Each M8 clamp bolt of an electrolyser stack runs through live plates at up to 20 V and needs at least 0.5 mm of insulation round it, from 5 to 60 °C in damp air. Measured along the bolt from the floor of a 10.4 mm seat in the front end plate, the live plates lie between 3.8 and 55.3 mm with 10.4 mm holes, the rear end plate from 56.1 to 64.1 mm with the same hole, then disc springs of 10.2 mm bore to 68.7 mm and a washer of 10.5 mm bore to the nut's face at 70.7 mm. Before clamping, the rear plate sits 8 mm farther out and must already be guided, and the springs have to be centred too; 8,000 are needed a year.

One plain tube can insulate, guide and centre, so nothing more is added. PTFE insulates well in the damp, and layers slide along it easily during stacking.

The smallest bore it must pass is the springs' 10.2 mm. An outside diameter of 10 mm leaves 0.1 mm a side there, which centres them, and 0.2 mm a side in the plates. A 0.75 mm wall beats the 0.5 mm asked for, and the 8.5 mm bore slips over the M8 shank.

Length is 70 mm. The loose rear plate starts at 64.1 mm, so over 5 mm of tube already guides it. The far end stops inside the washer, 0.7 mm short of the nut, where the fitter can see it before the nut goes on. Heated from 20 to 60 °C the tube grows about 0.35 mm, so at these sizes the nut doesn't bear on it and the clamp force stays on the springs.

The tube is bought by the metre and sawn square.

CAD program (FreeCAD, mm):

```python
"""Bolt sleeve. Insulates the bolt, pilots the rear plate while the pack is still loose, and centres the disc springs."""

import FreeCAD as App
import Part
from FreeCAD import Vector

SLEEVE_D, SLEEVE_WALL, SLEEVE_L = 10, 0.75, 70  # ends inside the washer, where it is seen before the nut goes on
outside = SLEEVE_D
bore = SLEEVE_D - 2 * SLEEVE_WALL
length = SLEEVE_L

tube = Part.makeCylinder(outside / 2, length)
tube = tube.cut(Part.makeCylinder(bore / 2, length + 2, Vector(0, 0, -1)))

result = tube
Part.show(result)
```
